Move about 0.6 l/s of air through a finned heat sink, drawing it in at the open face and throwing it out sideways between the fins.

The datum is the open rim of the motor's rotor cup, on its axis; heights are in mm toward the intake. The cup is 19.4 across and 4.2 high, and this part mounts on it. It runs in a round pocket 42 across, with the floor at -2.6 and fixed wire hooks reaching -0.6. Nothing may stand above 5.4. The motor takes 0.8 W at 12 V and runs at 6,000 rpm, anticlockwise seen from the intake, continuously, in air up to about 50 °C. The material must be flame-retardant. Run-out matters, since the card sits in a server for years. Annual need: 20,000.

Height is the tight limit, so the blades stand round the motor and not above it. The hub is a cap over the cup, 21.4 across and 5.2 high, with a 1.0 roof. The blades are 4.9 high and reach a diameter of 36, which leaves 3.0 to the pocket wall for air to turn outward.

I mould it in flame-retardant PBT with 30% glass, which stays stiff when warm. At 6,000 rpm the tips move at 11 m/s, so the stress from spinning is small.

There are nine curved blades, 1.2 thick, at 40° pitch. Each shifts by at most 24° over its height. Seen along the axis they do not overlap, and a plain two-part mould can release them.

The bore leaves 0.1 all round the cup for glue. Nine ribs, each crushed by 0.04, centre the hub. The rotor is balanced after gluing, as the ribs alone cannot guarantee smooth running.

CAD program (FreeCAD, mm):

```python
"""Impeller."""

import math

import FreeCAD as App
import Part
from FreeCAD import Vector

FAN_D = 36.0
HUB_D = 21.4
HUB_H = 5.2
HUB_WALL = 1.0
BLADES = 9
BLADE_T = 1.2
BLADE_H = 4.9
BLADE_RADII = (10.2, 14.3, 19.0)
BLADE_ROWS = {0: (-40, -30, -17.5), 0.5: (-31, -23, -11), 1: (-16, -12, 1)}  # share of the height: degrees at each radius
GLUE_GAP = 0.2
RIB_D, RIB_CRUSH = 1.0, 0.04  # crush ribs centre the hub on the rotor's cup
CUP_D = HUB_D - 2 * HUB_WALL
CUP_H = HUB_H - HUB_WALL
Z_AXIS = Vector(0, 0, 1)


def blade_arc(angles, z):
    """A blade's middle line at one height, from root to tip."""
    points = [
        Vector(r * math.cos(math.radians(a)), r * math.sin(math.radians(a)), z)
        for r, a in zip(BLADE_RADII, angles)
    ]
    return Part.Wire([Part.Arc(*points).toShape()])


def polar_array(shape):
    """One copy of the shape for each blade, evenly spaced round the axis."""
    return [shape.rotated(Vector(), Z_AXIS, i * 360 / BLADES) for i in range(BLADES)]


def round_top_cylinder(radius, height, fillet):
    """An upright cylinder with its top edge rounded."""
    cylinder = Part.makeCylinder(radius, height)
    top = [e for e in cylinder.Edges if e.BoundBox.ZMin > height / 2]
    return cylinder.makeFillet(fillet, top)


sections = [
    blade_arc(angles, share * BLADE_H).makeOffset2D(BLADE_T / 2).Wires[0]
    for share, angles in BLADE_ROWS.items()
]
# the cylinder's seam is turned away from the blade's tip
envelope = Part.makeCylinder(FAN_D / 2, 3 * HUB_H, Vector(0, 0, -1.5 * HUB_H)).rotated(
    Vector(), Z_AXIS, 180
)
blade = Part.makeLoft(sections, True).common(envelope)
blades = polar_array(blade)

cup = round_top_cylinder((CUP_D + GLUE_GAP) / 2, CUP_H, 0.4)
ribs = polar_array(
    Part.makeCylinder(
        RIB_D / 2,
        CUP_H + HUB_WALL / 2,
        Vector((CUP_D + RIB_D) / 2 - RIB_CRUSH, 0, 0),
    )
)
# ring round the gate
gate_base = Vector(0, 0, HUB_H - 0.15)
gate_ring = Part.makeCylinder(1.3, 0.15, gate_base).cut(
    Part.makeCylinder(0.7, 0.15, gate_base)
)

impeller = (
    round_top_cylinder(HUB_D / 2, HUB_H, 0.3)
    .multiFuse(blades)
    .cut(cup)
    .multiFuse(ribs)
    .cut(gate_ring)
    .removeSplitter()
)

result = impeller
Part.show(result)
```
